Design the last pinion of a hobby servo, the one that drives the output gear.
- Torque up to 0.5 N m, reversing, at about 340 rpm; gear shocks in a crash.
- Output gear: 32 teeth, module 0.5, 20°, profile shift -0.4, hardened, at 11 mm centres. Backlash 0.045 mm, of which 0.035 comes off this pinion.
- Measured down from the pinion's upper end, the output gear's face runs from 2.6 to 6.2 mm.
- A hardened wheel, bore 6.5 mm, occupies 0.1 to 2.1 mm below that end and drives the pinion.
- A brass liner, Ø2.97 x 6.0 mm, is bonded inside and runs on a fixed pin.
- Between the parts above and below there is 6.2 mm.
- Yearly need: 20,000.

The teeth carry 0.5 N m at 3 mm radius, or 167 N, over 3.4 mm of shared face. That is 98 MPa nominal and roughly 2.5 times as much at the root, reversing. I use 16MnCr5, hobbed and case-hardened, for hard flanks over a tough core.

The centres call for twelve teeth. A shift of +0.4 avoids undercut and thickens their roots. They reach 7.4 mm over the tips.

The teeth run the whole 6 mm, and the upper 2.1 mm is reduced to 6.53 mm across the crests. That end presses into the 6.5 mm bore of the wheel, and the full teeth below form the shoulder it stops on.

Hardening can shift the bore a little. Here that does no harm, since the 3.0 mm hole only holds the liner, with 0.03 mm for the bond. About 1 mm of steel is left under the tooth roots.

CAD program (CadQuery, mm):

```python
"""Third pinion, drawn upside down: z = 0 is its upper end, which takes the wheel, and z runs down from there."""

from math import acos, cos, pi, radians, sin, tan
import cadquery as cq

MESH_4 = (0.5, 12, 32, 0.4, 0.035, 0.01)
GRIP = 0.03
LEAD_IN, EDGE = 0.3, 0.15                       # length of a lead-in and of a broken edge
FLARE = LEAD_IN * tan(radians(30))
LINER_SEAT_D = 3.0
PINION_3_L = 6.0
STUB_3_D = 6.5
STUB_3_L = 2.1


def polar(r, angle):
    return r * cos(angle), r * sin(angle)


def tip_d(module, teeth, shift):
    return module * (teeth + 2 + 2 * shift)


def pinion_of(mesh):
    """Module, teeth, shift and the pinion's share of the backlash."""
    module, teeth, _, shift, thinning, _ = mesh
    return module, teeth, shift, thinning


def toothed(module, teeth, shift, thinning, pressure=20):
    """Outline of involute teeth, one of them centred on +x; each tooth is thinned."""
    alpha = radians(pressure)
    base_r = module * teeth / 2 * cos(alpha)
    root_r = module * (teeth - 2.5 + 2 * shift) / 2
    tip_r = tip_d(module, teeth, shift) / 2
    start_r = max(base_r, root_r)

    def half_angle(r):
        roll = acos(base_r / r)
        return (pi / 2 + 2 * shift * tan(alpha)) / teeth + tan(alpha) - alpha - tan(roll) + roll

    flank = [(r, half_angle(r)) for r in (start_r + (tip_r - start_r) * f for f in (0, 0.15, 0.4, 0.7, 1))]
    if root_r < base_r - 0.01:
        flank = [(root_r, flank[0][1])] + flank

    def side(k, way):
        less = thinning / (module * teeth)
        return [polar(r, k * pitch + way * (h - less)) for r, h in flank]

    pitch = 2 * pi / teeth
    outline = cq.Workplane("XY").moveTo(*side(0, -1)[0])
    for k in range(teeth):
        rising, falling = side(k, -1), side(k, 1)[::-1]
        outline = (
            outline
            .spline(rising[1:], includeCurrent=True)
            .threePointArc(polar(tip_r, k * pitch), falling[0])
            .spline(falling[1:], includeCurrent=True)
            .threePointArc(polar(flank[0][0], (k + 0.5) * pitch), side(k + 1, -1)[0])
        )
    return outline.close()


def turned(profile):
    """A body of revolution about z from (radius, z) corners."""
    return cq.Workplane("XZ").polyline(profile).close().revolve(360, (0, 0, 0), (0, 1, 0))


def bore_cut(d, length):
    """A through bore with a lead-in at each end."""
    return turned([(0, 0), (d / 2 + FLARE, 0), (d / 2, LEAD_IN), (d / 2, length - LEAD_IN), (d / 2 + FLARE, length), (0, length)])


def stub_cut(d, length):
    """Turns a pinion's teeth down at z = 0 to a toothed stub, which is pressed into the wheel's bore."""
    return turned([(d / 2 - 0.1, 0), (d, 0), (d, length), (d / 2, length), (d / 2, EDGE)])


length = PINION_3_L
stub_d = STUB_3_D + GRIP
stub_l = STUB_3_L
bore = LINER_SEAT_D

result = (
    toothed(*pinion_of(MESH_4))
    .extrude(length)
    .cut(stub_cut(stub_d, stub_l))
    .cut(bore_cut(bore, length))
)
```
